A hinged cover on a lunar module turns on a stud fixed to an end plate only 0.5 mm thick. Behind that plate something must spread the load and house the sprung pin that locks the cover open.

Datum: pivot axis on the plate's inner face; u and v in the plate, depth inward.

- Plate holes for M2 screws at (±2.3, 0), which go from inside into the stud, and at (−2.4, −10.3) and (−9.5, −15), which come from outside. The screw at (−2.4, −10.3) is also the cover's stop.
- Lock pin at (−9.4, 5.0): 4 mm body, 4.3 mm long, 2.2 mm stroke. Its spring is 3.6 mm in diameter and 4 mm long when the pin is back.
- The pin brings 285 N sideways, 2.2 mm outside the inner face, and twice that in an empty test throw.
- Room: a 40 mm wheel turns at u −1.5 to 1, centred at v 15, depth 20.7. A rover's face stands at depth 15.7. A guide stands at u −16 to −13, up to v 3.5, and the plate's edge bends inward below the line v = u − 13.
- Vacuum. Two a year.

A 0.5 mm plate cannot hold the pin square, so the pin bears in this block and not in the plate. It is milled from 7075-T6, from both sides.

A 2.5 mm flange joins all the screw points and the lock, and its edge runs at least 3.1 mm from each centre. It stays thin because the wheel passes close behind the stud. Only the lock needs depth: a 6.2 mm boss reaches 11.5 mm inward, where no wheel runs.

The 4.1 mm bore is 10.5 mm deep, the sum of stroke, pin and spring. A 1.6 mm vent lets air out of the closed end.

The pin's worst edge pressure is 285/(4·4.3)·(1 + 6·4.35/4.3) = 117 MPa, or 234 MPa in an empty throw.

The stud's screws are countersunk on the inside, to keep clear of the wheel. The other two holes are tapped M2 through the flange.

The model, in build123d:

```python
"""Right pivot block. Backs the thin end plate behind the cover's stud and stop, and houses the lock.

x is u and y is v, from the pivot axis; the plate's inner face is z = 0, and depth runs toward -z."""

import math
from build123d import *

ON_FLOOR = (Align.CENTER, Align.CENTER, Align.MIN)
SIDES = (1, -1)  # right, left
CLEAR = {2: 2.2, 2.5: 2.7, 3: 3.2, 4: 4.5}  # clearance holes
APRON_ANGLE = 32
STOP_R = 10.6
STOP_ANGLE = 225
LOCK_ANGLE = 120
LOCK_L = 4.3
LOCK_STROKE = 2.2
LOCK_BORE = 4.1
LOCK_VENT = 1.6
LOCK_SPRING_L = 4
BLOCK_T, BLOCK_R, BLOCK_BOSS_H, BLOCK_SCREW = 2.5, 3.1, 11.5, (-9.5, -15)
STUD_SCREW_X = 2.3


def polar(r, angle):
    return r * math.cos(math.radians(angle)), r * math.sin(math.radians(angle))


STUD_SCREWS = [(side * STUD_SCREW_X, 0) for side in SIDES]  # these three from the pivot axis, along u and v
BLOCK_SCREWS = [polar(STOP_R, STOP_ANGLE + APRON_ANGLE), BLOCK_SCREW]
LOCK_AT = polar(STOP_R, LOCK_ANGLE + APRON_ANGLE)


def outline(points, radius=0):
    """A face through corner points, all rounded alike."""
    face = Face(Wire.make_polygon([Vector(p) for p in points]))
    face = face.fillet_2d(radius, face.vertices()) if radius else face
    return face if face.normal_at().Z > 0 else -face


SUNK_HEAD_D = 4.5  # ISO 10642, M2

with BuildPart() as block:
    with BuildSketch():
        add(outline([STUD_SCREWS[0], *BLOCK_SCREWS, LOCK_AT]))
        offset(amount=BLOCK_R)
    extrude(amount=-BLOCK_T)
    with Locations(LOCK_AT):
        Cylinder(BLOCK_R, BLOCK_BOSS_H, rotation=(0, 180, 0), align=ON_FLOOR)
        CounterBoreHole(LOCK_VENT / 2, LOCK_BORE / 2, LOCK_STROKE + LOCK_L + LOCK_SPRING_L)
    with Locations(*[Pos(x, y, -BLOCK_T) * Rot(180, 0, 0) for x, y in STUD_SCREWS]):
        CounterSinkHole(CLEAR[2] / 2, SUNK_HEAD_D / 2, counter_sink_angle=90)
    with Locations(*BLOCK_SCREWS):
        Hole(2 / 2)  # M2

result = block.part
```
